In the oil damper of a stepper, this part closes the lower end of the working tube, lets oil in freely from the surrounding store when the piston rises, and shuts when it sinks and the pressure reaches 75 bar. It stands in a round socket, 28.1 mm wide and 7 mm deep, whose floor is the datum; the working tube, 28 mm outside and 25 mm inside, must start 10 mm above the floor and be sealed and centred without a gasket, and nothing may rise above 18 mm, where a small port and the rod's tip come close. A 5 mm steel ball and a 2.5 x 24 mm pin are available for the valve, and 200,000 are needed a year.

Everything here is round and has to seal metal to metal, so I turn it from aluminium 6061-T6 bar.

A spigot 0.04 mm larger than the tube's bore is pressed in. It seals and centres the tube, which lands on a shoulder 10 mm above the floor. The spigot ends at 16 mm, clear of the port and the rod.

Below, a 28 mm rim stands in the socket. Above it the body narrows to 22 mm from 2 to 8 mm high. The socket's edge is at 7 mm, so a 1 mm ring gap stays open there for oil from the store. A 3 mm cross hole leads it to the middle and up through a 3.5 mm seat.

The ball lies on the edge of that seat in a 6 mm pocket, where pressure from above pushes it shut. The pin crosses above it and limits its lift to 1.2 mm. The pin is shorter than the tube's bore, so the tube keeps it in.

The part in OpenSCAD (millimetres):

```openscad
// Foot valve. Its ball lets oil from the store into the bore. The liner, which is the working tube, shuts in the pin above the ball.
// The socket's floor is at z = 16, so heights above the floor are z - 16.

$fn = 96;

LINER_D = 28;
BORE = 25;
LINER_START = 26;

// foot valve
BASE_FLOOR = 16;
WAIST_D = 22;
WAIST_L = 6;
VALVE_RIM = 2;
VALVE_TOP = 32;
INLET_D = 3;
INLET_Z = 20;

SEAT_D = 3.5;
SEAT_Z = 22.5;
POCKET_D = 6;
BALL_D = 5;
BALL_LIFT = 1.2;
KEEPER_D = 2.5;
BALL_Z = SEAT_Z + sqrt(pow(BALL_D, 2) - pow(SEAT_D, 2)) / 2;
KEEPER_Z = BALL_Z + BALL_LIFT + (BALL_D + KEEPER_D) / 2;

SPIGOT_R = BORE / 2 + 0.02;  // the spigot is pressed into the liner, which seals its lower end

r = LINER_D / 2;
waist = WAIST_D / 2;
low = BASE_FLOOR + VALVE_RIM;
point = tan(31);
seat = SEAT_D / 2;
pocket = POCKET_D / 2;

// A profile of (radius, z) revolved about Z.
module turned(profile) {
    rotate_extrude() polygon(profile);
}

module valve() {
    turned([
        [0, BASE_FLOOR], [r, BASE_FLOOR], [r, low], [waist, low], [waist, low + WAIST_L], [r, low + WAIST_L],
        [r, LINER_START], [SPIGOT_R, LINER_START], [SPIGOT_R, VALVE_TOP - 0.5], [SPIGOT_R - 0.5, VALVE_TOP],
        [pocket, VALVE_TOP], [pocket, SEAT_Z + (pocket - seat) * point], [seat, SEAT_Z],
        [seat, low + seat * point], [0, low]
    ]);
}

module cross_holes() {
    translate([0, 0, INLET_Z])
        rotate([0, 90, 0])
            cylinder(h = 2 * r, r = INLET_D / 2, center = true);
    translate([0, 0, KEEPER_Z])
        rotate([0, 90, 0])
            cylinder(h = 2 * r, r = KEEPER_D / 2 + 0.025, center = true);
}

difference() {
    valve();
    cross_holes();
}
```
